This is the rear end frame of a servo motor, 20,000 a year. Z 0 is its front face, Z points rearward, and angles run from +X toward +Y (up).

- Stator: 96 mm square, with a round spigot 82 x 3 entering the frame. Four M5 tie screws on a 94 circle from 29.5° reach Z 11. Windings fill 79 mm diameter to Z 13, with two tabs to Z 23 at 210°.
- Floating bearing: 40 x 12, front at Z 21, 160 N radial. It must slide but not creep. A 39 mm wave spring behind it needs 2.5 mm and pushes with 200 N.
- Encoder cover: bore 72 at Z 39, 6 mm free depth, four M4 on a 94 circle from 60.5°, splash-tight.
- Power connector: on a flat 49 above the axis, centre Z 20, four M3 on a 19.8 square, 13 mm opening.
- Earthing: an inside M4 screw, and a 4.5 mm spring pin 42 below the axis, reaching Z 29.
- A sensor plug, 6.1 mm over its corners, passes at radius 28.3, 210°.
- Shaft: its 14 mm tail and the encoder's coupling, 19.6 mm across, turn in an opening of the rear wall.
- Motor mounting: four M6 screws on a 100 circle from 45°, reached with a key from behind, past the frame's corners.

So many faces, bosses and openings in one frame call for a die casting. It is A380, turned from both sides, then drilled and tapped from front, back and top.

The bearing seat is bored 40.02 mm so that the ring slides. A groove in its middle holds a 1.5 mm O-ring, squeezed about 13%, which resists creep. The seat ends at Z 35.5: bearing to Z 33, then 2.5 mm for the spring. That leaves a 4 mm wall behind the spring, as the rear face inside the spigot stays as cast at Z 39.5.

The front recess takes the stator's spigot. Behind it the room stays open round the windings, with bays cored under the flat sides to hold the walls near 3.5 mm. Ribs are left there for the connector's screws. Below the earth pin the bay goes 1 mm deeper, so the wall there is only 2.5 mm at the front.

The rear spigot is 71.96 mm across and 5.5 long, inside the 6 mm allowed, with its own O-ring groove. The earth screw gets a boss at Z 24. The pin's boss starts at Z 22, so the pin grips over 7 mm. The sensor's hole is 7 mm.

CAD program (CadQuery, mm):

```python
"""Rear shield."""

import math
import cadquery as cq

SHAFT_HEIGHT = 48
STOCK = 0.5  # left on cast faces that are machined
LEAD_IN = 0.5
PITCH = {2.5: 0.45, 3: 0.5, 4: 0.7, 5: 0.8, 6: 1.0}
DRILL_POINT = 140
FLANGE_T, FLANGE_FLAT, FLANGE_CORNER_D = 10, 30, 120
MOUNT_PCD = 100
CASE_PCD = 94
CASE_ANGLE = 60.5
SPIGOT_WALL = 3.5
SPIGOT_PLAY = 0.04
SCREW_BOSS_D = 9
RIB_T = 3
GLAND_W = 2.1
GLAND_DEPTH = 1.15
SEAT_GLAND_DEPTH = 1.3
REAR_BEARING, REAR_BEARING_AT = (17, 40, 12, 24), 146  # 6203-2RS C3, floating
REAR_SEAT_PLAY = 0.02
SHEET, SHEETS, END_SHEETS = 0.5, 108, 6
STACK_AT, STACK_L = 74, SHEETS * SHEET
STEP_L = END_SHEETS * SHEET  # the round end laminations are the stack's spigots
STACK_SPIGOT_D = 82
CORNER_GROOVE_R, SHOULDER_R = 6, 4  # a key reaches each mounting screw along a groove
TIE_ANGLE, TIE_SCREW, TIE_POCKET_D, TIE_POCKET_L = 90 - CASE_ANGLE, (5, 110), 10, 16
CHANNEL_D, CHANNEL_R = 4.5, 42  # the earth pin's hole and its distance from the axis
EARTH_PIN_L, EARTH_PIN_FROM = 80, 22  # it bears on the cut edge of every sheet and ends in a boss of the rear shield
HOUSING_AT = FLANGE_T
SHIELD_AT, SHIELD_L = STACK_AT + STACK_L - STEP_L, 39
WALL, BAY_W, NOOK_REACH = 3.5, 35, 26.2
SHIELD_DRAFT = (0.8, 1.7)
STACK_BORE_L = STEP_L + 0.4
REAR_HUB_D, REAR_HUB_FROM, REAR_HOLE_D, SHIELD_POCKET_D = 47, 20, 30, 8
REAR_FLOOR = SHIELD_L - WALL
COVER_SPIGOT_D, COVER_SPIGOT_H = 72, 5.5
EARTH_R, EARTH_ANGLE, EARTH_BOSS_FROM, EARTH_SCREW = 31.5, 135, 24, (4, 8)
WAY_D, WAY_R, WAY_ANGLE = 7, 28.3, 210  # passes the temperature sensor's plug
WAY_DEPTH = 12  # of the drilling under the connector
EAR_H = 8
COVER_SCREW = (4, 16)
POWER_AT = 145
POWER_PAD = 49
POWER_PAD_W = 30
POWER_BASE_T = 4
POWER_HOLES = 19.8
POWER_WAY = 13
POWER_SCREW = (3, 10)


def polar(radius, angle):
    return radius * math.cos(math.radians(angle)), radius * math.sin(math.radians(angle))


def lean(depth, angle):
    return depth * math.tan(math.radians(angle))


def turned(part, angle):
    """The part turned about the Z axis."""
    return part.rotate((0, 0, 0), (0, 0, 1), angle)


def tapped(screw, through):
    """Depths of thread and of drilling for a screw that first passes through so much."""
    thread = math.ceil(screw[1] - through + 1.5 * PITCH[screw[0]])
    return thread, thread + math.ceil(4 * PITCH[screw[0]]) / 2


def half_section(*corners):
    """A half section in XZ from corners (r, z) or (r, z, fillet radius)."""
    points = [c[:2] for c in corners]
    section = cq.Sketch().polygon([*points, points[0]])
    for r, z, radius in (c for c in corners if len(c) == 3):
        section = section.reset().vertices(cq.selectors.NearestToPointSelector((r, z, 0))).fillet(radius)
    return cq.Workplane("XZ").placeSketch(section)


def ring_section(bore, outside, start, end):
    """Half section of a ring."""
    a, b = bore / 2, outside / 2
    return half_section((a, start), (b, start), (b, end), (a, end))


def blind_hole(d, depth):
    """A drilled hole along +Z, with the drill's point."""
    return half_section((0, 0), (d / 2, 0), (d / 2, depth), (0, depth + lean(d / 2, 90 - DRILL_POINT / 2))).revolve()


def tapped_hole(d, thread, depth):
    """A blind tapped hole along +Z."""
    return blind_hole(d - PITCH[d], depth).union(ring_section(0, d, 0, thread).revolve())


def cone(d, height, angle, edge=0):
    """A drafted boss or core that is d across at z = 0 and narrows toward its end at z = height."""
    tip = (d / 2 - lean(abs(height), angle), height)
    return half_section((0, 0), (d / 2, 0), (*tip, edge) if edge else tip, (0, height)).revolve()


def block(length, width, corner, height, angle, edge=0):
    """A drafted rib, pad or core with round corners, and a radius round its end."""
    outline = cq.Sketch().rect(length, width).vertices().fillet(corner)
    prism = cq.Workplane("XY").placeSketch(outline).extrude(abs(height), taper=angle)
    if edge:
        prism = prism.faces(">Z").edges().fillet(edge)
    return prism if height > 0 else prism.rotate((0, 0, 0), (1, 0, 0), 180)


def body_outline(z, inset):
    """A square whose sides bow in toward the corners, with a groove along each corner."""
    flat, corner = FLANGE_FLAT / 2, polar(FLANGE_CORNER_D / 2, 45)[0]
    run, drop = corner - flat, SHAFT_HEIGHT - corner
    bow_r = (run ** 2 + drop ** 2) / (2 * drop)
    bow_y = SHAFT_HEIGHT - bow_r
    axis = polar(MOUNT_PCD / 2, 45)[0]
    groove = axis - CORNER_GROOVE_R

    # centre of the shoulder's radius, and where it meets the bowed side
    dx = groove - SHOULDER_R - flat
    dy = math.sqrt((bow_r - SHOULDER_R) ** 2 - dx ** 2)
    shoulder = bow_y + dy
    reach = (bow_r - inset) / (bow_r - SHOULDER_R)
    meet = (flat + dx * reach, bow_y + dy * reach)

    top, wall = SHAFT_HEIGHT - inset, groove - inset
    outline = cq.Workplane("XY", origin=(0, 0, z)).moveTo(-flat, top)
    for turn in range(4):
        def at(x, y):
            for _ in range(turn):
                x, y = y, -x
            return x, y

        outline = (
            outline.lineTo(*at(flat, top))
            .tangentArcPoint(at(*meet), relative=False)
            .tangentArcPoint(at(wall, shoulder), relative=False)
            .lineTo(*at(wall, axis))
            .tangentArcPoint(at(axis, wall), relative=False)
            .lineTo(*at(shoulder, wall))
            .tangentArcPoint(at(meet[1], meet[0]), relative=False)
            .tangentArcPoint(at(top, flat), relative=False)
        )
    return outline.close().val()


def beyond(outline, z):
    """What a lathe takes off between an outline and the plane z."""
    return half_section(*outline, (outline[-1][0], z), (outline[0][0], z)).revolve()


def within(outline):
    """What a lathe takes out between an outline and the axis."""
    return half_section(*outline, (0, outline[-1][1]), (0, outline[0][1])).revolve()


BAY_TOP = SHAFT_HEIGHT - WALL
BAY_FROM = 26
CORE_CAST_D = STACK_SPIGOT_D - 2 * STOCK + 0.2


def bay(left, right, top, depth, angle):
    """A core that thins the wall under the top side, from x = left to right."""
    corner = min(3.5, (right - left) / 2 - 0.1)
    return block(right - left, top - BAY_FROM, corner, depth, angle, 0.8).translate(((left + right) / 2, (top + BAY_FROM) / 2, 0))


def corner_pocket(d, depth):
    """Cuts the shoulder away round the axis of a tie screw."""
    x, y = polar(CASE_PCD / 2, TIE_ANGLE)
    pocket = block(2 * TIE_POCKET_D, 2 * TIE_POCKET_D, d / 2, depth, 2.4, 0.8)
    return pocket.translate((x + TIE_POCKET_D - d / 2, y + TIE_POCKET_D - d / 2, 0))


def seat_bore(d, mouth, depth):
    """A bore with a lead-in, from a face at z = mouth; depth has the sign of its way in."""
    edge = math.copysign(2 * LEAD_IN, depth)
    return [(d / 2 + LEAD_IN, mouth), (d / 2, mouth + edge), (d / 2, mouth + depth), (d / 2 - 1.5, mouth + depth)]


TIE_TAP = tapped(TIE_SCREW, SHIELD_AT - HOUSING_AT - TIE_POCKET_L)
COVER_TAP = tapped(COVER_SCREW, EAR_H)
POWER_TAP = tapped(POWER_SCREW, POWER_BASE_T)
LUG_T = 0.8
EARTH_TAP = tapped(EARTH_SCREW, LUG_T)
EARTH_PIN_SPOT, EARTH_PIN_DEPTH = (0, -CHANNEL_R), STACK_AT + EARTH_PIN_L + 2 - SHIELD_AT - EARTH_PIN_FROM


def shield_core():
    """The room inside: a round middle, bays under the sides and a nook in front of each cover screw. The top keeps two ribs for the connector's screws, and the bottom is deeper for the earth pin."""
    inner, depth, rib = SHIELD_DRAFT[1], REAR_FLOOR - 1, POWER_HOLES / 2
    nook = SHIELD_L - COVER_TAP[1] - 2
    core = cone(CORE_CAST_D, REAR_FLOOR + STOCK, inner, 1.2)
    side_bay = bay(-BAY_W / 2, BAY_W / 2, BAY_TOP, depth, inner)
    side_nook = bay(0, NOOK_REACH, BAY_TOP - 0.5, nook, inner)
    for angle in (90, 180, 270):
        core = core.union(turned(side_bay, angle)).union(turned(side_nook, angle))
    core = core.union(bay(-rib + 2.5, rib - 2.5, BAY_TOP + 1, depth, inner))
    core = core.union(turned(bay(-rib + 2.5, rib - 2.5, BAY_TOP + 1, depth - 0.5, inner), 180))
    for side in (1, -1):
        core = core.union(bay(*sorted((side * (rib + 2.5), side * BAY_W / 2)), BAY_TOP + 0.3, depth, inner))
    core = core.union(bay(rib + 3, NOOK_REACH, BAY_TOP - 0.5, nook, inner))
    return core.translate((0, 0, -STOCK))


def shield_casting():
    outer, back = SHIELD_DRAFT[0], SHIELD_L + STOCK
    seat, hub, spigot, hole = REAR_BEARING[1] / 2 - STOCK, REAR_HUB_D / 2, COVER_SPIGOT_D / 2 + STOCK, REAR_HOLE_D / 2
    hollow, spigot_end = COVER_SPIGOT_D / 2 - SPIGOT_WALL, back + COVER_SPIGOT_H

    outlines = [body_outline(-STOCK, 0), body_outline(back, lean(back + STOCK, outer))]
    casting = cq.Workplane(obj=cq.Solid.makeLoft(outlines, True)).faces(">Z").edges().fillet(2)
    casting = casting.union(
        block(POWER_PAD_W, 2 * WALL, 1.5, SHIELD_L - 3, outer).translate((0, POWER_PAD + 0.9 - WALL, -STOCK)))
    casting = casting.cut(shield_core())

    pocket = corner_pocket(SHIELD_POCKET_D, TIE_TAP[1] + 2.5 - back).translate((0, 0, back))
    for angle in (0, 90, 180, 270):
        casting = casting.cut(turned(pocket, angle))

    floor = REAR_FLOOR + 1
    rib = block(CORE_CAST_D / 2 - hub + 4, RIB_T + 0.5, 1, -9, 3.5).translate(((hub + CORE_CAST_D / 2) / 2, 0, floor))
    for angle in (45, 135, 225, 315):
        casting = casting.union(turned(rib, angle))
    casting = casting.union(
        cone(SCREW_BOSS_D + 0.5, EARTH_BOSS_FROM - floor, 3).translate((*polar(EARTH_R, EARTH_ANGLE), floor)))
    casting = casting.union(
        block(SCREW_BOSS_D + 0.5, SCREW_BOSS_D + 0.5, 2, EARTH_PIN_FROM - floor, 2.6).translate((*EARTH_PIN_SPOT, floor)))

    casting = casting.cut(cq.Workplane("XY").circle(hub - 1).extrude(1.5 * SHIELD_L, both=True))
    casting = casting.union(half_section(
        (hole + 0.2, REAR_FLOOR - STOCK), (seat - 0.4, REAR_FLOOR - STOCK, 0.8), (seat + 0.25, REAR_HUB_FROM - STOCK), (hub, REAR_HUB_FROM - STOCK),
        (hub + 0.7, REAR_FLOOR, 0.8), (hub + 2, REAR_FLOOR), (hub + 2, back), (hole + 0.3, back), (hole, REAR_FLOOR + 1)).revolve())
    return casting.union(half_section(
        (hollow - 1.5, back - 1), (spigot + 1.5, back - 1), (spigot + 1.5, back), (spigot + 0.15, back, 0.6), (spigot - 0.1, spigot_end),
        (hollow, spigot_end), (hollow - 0.5, back, 0.6), (hollow - 1.5, back)).revolve())


def shield_back_cut():
    spigot, end = (COVER_SPIGOT_D - SPIGOT_PLAY) / 2, SHIELD_L + COVER_SPIGOT_H
    return [(COVER_SPIGOT_D / 2 - SPIGOT_WALL - 1, end), (spigot - LEAD_IN, end), (spigot, end - 2 * LEAD_IN), (spigot, SHIELD_L), (FLANGE_CORNER_D / 2, SHIELD_L)]


def shield_bearing_bore():
    seat = seat_bore(REAR_BEARING[1] + REAR_SEAT_PLAY, REAR_HUB_FROM, REAR_FLOOR - REAR_HUB_FROM)
    return [(REAR_HUB_D / 2 + 1, REAR_HUB_FROM), *seat[:-1], (REAR_HOLE_D / 2 - 1, REAR_FLOOR)]


SHIELD_GLAND_FROM = SHIELD_L + 1.5
SEAT_GLAND_FROM = REAR_BEARING_AT - SHIELD_AT + (REAR_BEARING[2] - GLAND_W) / 2  # its O-ring keeps the floating ring from creeping

shield = (
    shield_casting()
    .cut(ring_section(0, FLANGE_CORNER_D, -1, 0).revolve())
    .cut(within(seat_bore(STACK_SPIGOT_D + 0.06, 0, STACK_BORE_L)))
    .cut(within([(REAR_HUB_D / 2 + 1, REAR_HUB_FROM - 1), *shield_bearing_bore()]))
    .cut(ring_section(0, REAR_BEARING[1] + REAR_SEAT_PLAY + 2 * SEAT_GLAND_DEPTH, SEAT_GLAND_FROM, SEAT_GLAND_FROM + GLAND_W).revolve())
    .cut(beyond(shield_back_cut(), SHIELD_L + 2 * COVER_SPIGOT_H))
    .cut(ring_section(COVER_SPIGOT_D - 2 * GLAND_DEPTH, COVER_SPIGOT_D + 1, SHIELD_GLAND_FROM, SHIELD_GLAND_FROM + GLAND_W).revolve())
)

tie_hole = tapped_hole(TIE_SCREW[0], *TIE_TAP).translate((CASE_PCD / 2, 0, 0))
cover_hole = tapped_hole(COVER_SCREW[0], *COVER_TAP).rotate((0, 0, 0), (1, 0, 0), 180).translate((CASE_PCD / 2, 0, SHIELD_L))
for quarter in (0, 90, 180, 270):
    shield = shield.cut(turned(tie_hole, TIE_ANGLE + quarter)).cut(turned(cover_hole, CASE_ANGLE + quarter))

shield = (
    shield
    .cut(tapped_hole(EARTH_SCREW[0], *EARTH_TAP).translate((*polar(EARTH_R, EARTH_ANGLE), EARTH_BOSS_FROM)))
    .cut(blind_hole(CHANNEL_D, EARTH_PIN_DEPTH).translate((*EARTH_PIN_SPOT, EARTH_PIN_FROM)))
    .cut(cq.Workplane("XY").center(*polar(WAY_R, WAY_ANGLE)).circle(WAY_D / 2).extrude(2 * SHIELD_L, both=True))
)

# the connector's pad, drilled from the top
power_z = POWER_AT - SHIELD_AT
shield = shield.cut(
    cq.Workplane("XY").box(2 * POWER_PAD_W, 2, 2 * SHIELD_L, centered=(True, False, True)).translate((0, POWER_PAD, power_z)))
shield = shield.cut(blind_hole(POWER_WAY, WAY_DEPTH).rotate((0, 0, 0), (1, 0, 0), 90).translate((0, POWER_PAD, power_z)))
power_hole = tapped_hole(POWER_SCREW[0], *POWER_TAP).rotate((0, 0, 0), (1, 0, 0), 90)
for x, z in ((1, 1), (-1, 1), (-1, -1), (1, -1)):
    shield = shield.cut(power_hole.translate((x * POWER_HOLES / 2, POWER_PAD, power_z + z * POWER_HOLES / 2)))

result = shield
```
